We need the front and right side of a 22 kg instrument's cabinet, 40 a year. Measure x from the left end of the front, y back from it, z from the bench.

The front spans x 0 to 276 from z 17 up; the side ends at y 364.5. A deck climbs at 31° from z 195 to y 112. Behind it a cover lies at z 361 and comes down at y 112 to z 264.1, held there by M3 screws at x 268, z 269.5 and 326.

M4 screws go to the base (y 45, 173, 301; z 32.5), a shelf (y 168.5, 278.5; z 214) and the rear panel (y 352.5; z 59, 178, 297). A pan 184 × 110 enters the side at y 223.5, z 290, on M3 at 200 × 70. A 50 mm fan draws air in at x 111, z 56, holes 40 square. Hands must reach a breaker and its rail, at y 85 and no higher than z 94, through an opening around y 106, z 127; the lid there has M3 at 78 × 138. An M4 earth stud stands at y 128, z 49.

Front and side can be one sheet, which saves a seam on the corner that everyone sees. I take 1.5 mm DC01, laser cut and bent, with the upright corner rolled to 25 mm outside. At 40 a year that needs no tooling of its own. Powder coat follows once deck and left wall are welded on. The earth stud's seat is masked, and so are patches at the cover's and the lid's screws, or the paint would cut them off from earth.

Along the top and at the step the side's edge turns inward as a flange, 12 and 16 mm wide. These flanges stiffen the sheet, and the step's flange takes the cover's M3 clinch nuts.

The pan's window is 187 × 113 mm, clear of its bends. The access opening is 116 × 126 mm with 8 mm corners, and 43.5 mm of sheet remains between the two in height. The M4 screws' holes are 5 mm, because they must meet nuts across a bend.

In front of the fan I cut two hexagonal rings with openings under 6 mm, to keep fingers out. Plain slots 7.6 mm high run on beside it.

The part in CadQuery (millimetres):

```python
"""Front shell."""

from math import cos, radians, sin, tan
import cadquery as cq

CLEAR = {2.5: 2.9, 3: 3.4, 4: 4.5, 5: 5.5, 6: 6.6}
WIDE = {3: 3.8, 4: 5}  # clearance holes that meet their nut across a bend
CLINCH_HOLE = {3: 4.2, 4: 5.4, 6: 8.7}
SHEET, BEND = 1.5, 1.5
FOLD = SHEET + BEND
WIDTH = 276
DEPTH = 366
UNDERSIDE, FRONT_TOP, TOP = 17, 195, 361
SLOPE, TIER_Y, CORNER = 31, 112, 25
REAR = DEPTH - SHEET  # outside of the rear panel
TIER_FOOT, TIER_FLANGE, TOP_FLANGE, TOP_FLANGE_END = 264.1, 16, 12, 349
COVER_SCREW_IN, COVER_SCREW_Z = 8, (269.5, 326)
TIER_SCREWS = [(WIDTH - COVER_SCREW_IN, z) for z in COVER_SCREW_Z]
SILL_Z = 32.5
RIGHT_SILL_Y = (45, 173, 301)
HATCH_AT = (106, 127)
HATCH = (116, 126)
HATCH_SCREWS = (78, 138)
POST_Y, POST_Z = 352.5, (59, 178, 297)
FAN = 50
FAN_HOLES = 40
FRONT_FAN = (111, 56)
GRILLE_RINGS, GRILLE_WEB = ((21.3, 15.6), (12.3, 6.9)), 4.5
SLOT_HIGH, SLOT_PITCH, SLOT_MARGIN, SLOT_NEAR, SLOT_END = 7.6, 15.8, 12, 27, 239.5
AXIS_Y = 223.5
PORT_Z = 297
GALLERY_OFF = 7
AXIS_Z = PORT_Z - GALLERY_OFF
SHELF_Z = 226
WELL = (184, 110)
WELL_SCREWS = (200, 70)
SHELL_STUD = (128, 49)


def under_deck(y):
    return FRONT_TOP - SHEET / cos(radians(SLOPE)) + y * tan(radians(SLOPE))


def corners(wide, high, centre=(0, 0)):
    return [(centre[0] + u * wide / 2, centre[1] + v * high / 2) for u in (-1, 1) for v in (-1, 1)]


def fold(start, along, length, flange, through, corner=2):
    """Bends the side's edge inward and adds a flat leg with rounded corners.
    The edge lies on the outside of the bend; through selects the edges across the sheet."""
    c = cos(radians(45))
    return (
        cq.Workplane(cq.Plane(origin=start, xDir=(-1, 0, 0), normal=along))
        .moveTo(0, 0)
        .threePointArc((FOLD - FOLD * c, FOLD * c), (FOLD, FOLD))
        .lineTo(flange, FOLD)
        .lineTo(flange, BEND)
        .lineTo(FOLD, BEND)
        .threePointArc((FOLD - BEND * c, BEND * c), (SHEET, 0))
        .close()
        .extrude(length)
        .faces("<X").edges(through).fillet(corner)
    )


POSTS = [(POST_Y, z) for z in POST_Z]
RIGHT_SILL = [(y, SILL_Z) for y in RIGHT_SILL_Y]
SHELF_SCREWS = [(AXIS_Y + side * 55, SHELF_Z - 12) for side in (-1, 1)]
WELL_FIXINGS, HATCH_FIXINGS = corners(*WELL_SCREWS, (AXIS_Y, AXIS_Z)), corners(*HATCH_SCREWS, HATCH_AT)

front = cq.Workplane("XZ")
right = cq.Workplane("YZ", origin=(WIDTH, 0, 0))


def cut_grille(body):
    """Two hexagonal rings of openings, parted by three webs."""
    plane = cq.Workplane("XZ", origin=(FRONT_FAN[0], 0, FRONT_FAN[1]))
    webs = plane.polarArray(FAN / 3, 0, 360, 3).rect(FAN / 2, GRILLE_WEB).extrude(-SHEET)
    for outer, inner in GRILLE_RINGS:
        ring = (
            plane.polygon(6, 2 * outer / cos(radians(30)))
            .polygon(6, 2 * inner / cos(radians(30)))
            .extrude(-SHEET)
        )
        body = body.cut(ring.cut(webs))
    return body


def vent_slot(square_end, other_end, row, slant=0):
    """A slot in the upper (1) or lower (-1) row; beside the grille its end follows the hexagon."""
    near, far = (FRONT_FAN[1] + row * (SLOT_PITCH + side * SLOT_HIGH) / 2 for side in (-1, 1))
    return front.polyline([
        (square_end, near), (other_end + slant * SLOT_HIGH * tan(radians(30)), near),
        (other_end, far), (square_end, far),
    ]).close().extrude(-SHEET)


def side_wall():
    """The stepped side, with the two relieved flanges that carry the top cover."""
    top, tier = TOP - SHEET, TIER_Y + SHEET
    flange_y, flange_z = TIER_Y + CORNER + 1, TOP - CORNER - 1
    relief = FOLD + SHEET
    wall = right.polyline([
        (CORNER, UNDERSIDE), (REAR, UNDERSIDE), (REAR, top), (TOP_FLANGE_END + SHEET, top),
        (TOP_FLANGE_END + SHEET, top - relief), (TOP_FLANGE_END, top - relief), (TOP_FLANGE_END, top - FOLD),
        (flange_y, top - FOLD), (flange_y, top - relief), (flange_y - SHEET, top - relief), (flange_y - SHEET, top - 0.3),
        (tier + 0.3, top - 0.3), (tier + 0.3, flange_z + SHEET), (tier + relief, flange_z + SHEET),
        (tier + relief, flange_z), (tier + FOLD, flange_z), (tier + FOLD, TIER_FOOT), (tier + relief, TIER_FOOT),
        (tier + relief, under_deck(tier)), (tier, under_deck(tier)), (CORNER, under_deck(CORNER)),
    ]).close().extrude(-SHEET)
    for y, z, radius in (
        (REAR, top, 2),
        (tier + 0.3, top - 0.3, 22.6),
        (tier + relief, TIER_FOOT, 1.2),
        (tier + relief, under_deck(tier), 1.2),
    ):
        wall = wall.edges(cq.selectors.NearestToPointSelector((WIDTH - SHEET / 2, y, z))).fillet(radius)
    top_flange = fold((WIDTH, flange_y, top - FOLD), (0, 1, 0), TOP_FLANGE_END - flange_y, TOP_FLANGE, "|Z")
    tier_flange = fold((WIDTH, tier + FOLD, TIER_FOOT), (0, 0, 1), flange_z - TIER_FOOT, TIER_FLANGE, "|Y")
    return wall.union(top_flange).union(tier_flange)


def front_with_corner():
    """The front face and its rolled corner, whose top edge climbs with the deck."""
    bend_x, lap = WIDTH - CORNER, SHEET * sin(radians(SLOPE))
    c, inside = cos(radians(45)), CORNER - SHEET
    roll = (
        cq.Workplane("XY", origin=(0, 0, UNDERSIDE))
        .moveTo(bend_x, 0)
        .threePointArc((bend_x + CORNER * c, CORNER - CORNER * c), (WIDTH, CORNER))
        .lineTo(WIDTH - SHEET, CORNER)
        .threePointArc((bend_x + inside * c, CORNER - inside * c), (bend_x, SHEET))
        .close()
        .extrude(under_deck(CORNER) + 1 - UNDERSIDE)
    )
    sections = []
    for turn in map(radians, range(-15, 106, 15)):
        rim = under_deck(CORNER - (CORNER - lap * cos(turn)) * cos(turn))
        sections.append(cq.Wire.makePolygon([
            cq.Vector(bend_x + r * sin(turn), CORNER - r * cos(turn), rim + h)
            for r, h in ((CORNER - 4, 0), (CORNER + 4, 0), (CORNER + 4, 20), (CORNER - 4, 20))
        ], close=True))
    roll = roll.cut(cq.Workplane(obj=cq.Solid.makeLoft(sections)))
    face = front.polyline([
        (0, UNDERSIDE), (bend_x, UNDERSIDE), (bend_x, under_deck(lap)), (0, under_deck(lap)),
    ]).close().extrude(-SHEET)
    return roll.union(face)


def drill(body, plane, points, d):
    return body.cut(plane.pushPoints(points).circle(d / 2).extrude(-SHEET))


def window(wide, high, radius, centre):
    return right.pushPoints([centre]).rect(wide, high).extrude(-SHEET).edges("|X").fillet(radius)


shell = front_with_corner().union(side_wall())
shell = cut_grille(shell)
for row in (1, -1):
    shell = shell.cut(vent_slot(SLOT_MARGIN, FRONT_FAN[0] - SLOT_NEAR, row, -1))
shell = shell.cut(vent_slot(SLOT_END, FRONT_FAN[0] + SLOT_NEAR, -1, 1))
shell = drill(shell, front, corners(FAN_HOLES, FAN_HOLES, FRONT_FAN), CLEAR[3])
shell = drill(shell, cq.Workplane("XZ", origin=(0, TIER_Y + SHEET, 0)), TIER_SCREWS, CLINCH_HOLE[3])
# Window for the pan, hatch to the breaker and the rail, and the side's fixings
shell = shell.cut(window(WELL[0] + 2 * BEND, WELL[1] + 2 * BEND, 1, (AXIS_Y, AXIS_Z)))
shell = shell.cut(window(*HATCH, 8, HATCH_AT))
shell = drill(shell, right, RIGHT_SILL + POSTS + SHELF_SCREWS, WIDE[4])
shell = drill(shell, right, WELL_FIXINGS + HATCH_FIXINGS, CLINCH_HOLE[3])
shell = drill(shell, right, [SHELL_STUD], 4)

result = shell
```
